We need the bottom plate for each of the two stacked sections of a robot column. One stands on the floor, the other on the tapped top plate of the section below.

Take the column's axis as datum. A tube of 635 mm outside and 610 mm inside is welded on top, with eight radial gussets. These are 16 mm thick, reach 135 mm out from the tube and stand 27° and 63° round each quarter. M20 screws or anchors come at (±235, ±345) and (±310, ±255) mm. The robot's hardest swing puts 26 kN m of overturning moment on the lower joint. The welded section must not trap air. It stands indoors among weld spatter. 400 a year.

The plate has to carry 26 kN m from a tube out to eight screws. The load can come from any side. At worst, about 30° off the plate's axis, one screw sees 26 × 10⁶ × 396 / 638,000 = 16.1 kN, 84 mm outside the tube. Its neighbour sees 26 × 10⁶ × 376 / 638,000 = 15.3 kN at the same time, 100 mm outside the tube. Each alone would spread over a 200 mm width, but they stand only 90 mm apart along the tube's wall, and so share 290 mm. That bends the 25.4 mm plate to (16,100 × 84 + 15,300 × 100) / (290 × 25.4² / 6) = 92 MPa before the gussets help, against a yield point of 225 MPa.

Mild steel S235 welds readily, and flame cutting suits this thickness. The holes are drilled afterwards to 22 mm, which leaves room to shift a section on its M20 screws.

The outline is an 870 mm square with 190 mm cut off each corner. It holds the gussets' full reach and leaves at least 70 mm from any screw's centre to the edge. A 400 mm hole in the middle vents the tube and takes out 25 kg, while a ring of plate about 105 mm wide remains inside the tube.

CAD program (CadQuery, mm):

```python
"""Column foot."""

import cadquery as cq

CLEARANCE = {3: 3.4, 4: 4.5, 5: 5.5, 6: 6.6, 8: 9, 10: 11, 12: 13.5, 16: 17.5, 20: 22}  # ISO 273


def grid(us, vs):
    return [(u, v) for u in us for v in vs]


def clipped(length, width, corner):
    """A rectangle with its corners cut off at 45 degrees."""
    a, b = length / 2, width / 2
    half = [(a, corner - b), (a, b - corner), (a - corner, b), (corner - a, b)]
    return half + [(-u, -v) for u, v in half]


ANCHORS = grid((-235, 235), (-345, 345)) + grid((-310, 310), (-255, 255))
COLUMN_FOOT = clipped(870, 870, 190)
COLUMN_FOOT_T = 25.4
COLUMN_VENT = 400

result = (
    cq.Workplane("XY")
    .polyline(COLUMN_FOOT)
    .close()
    .extrude(COLUMN_FOOT_T)
    .faces(">Z")
    .workplane(origin=(0, 0, 0))
    .pushPoints(ANCHORS)
    .hole(CLEARANCE[20])
    .faces(">Z")
    .workplane(origin=(0, 0, 0))
    .hole(COLUMN_VENT)
)
```
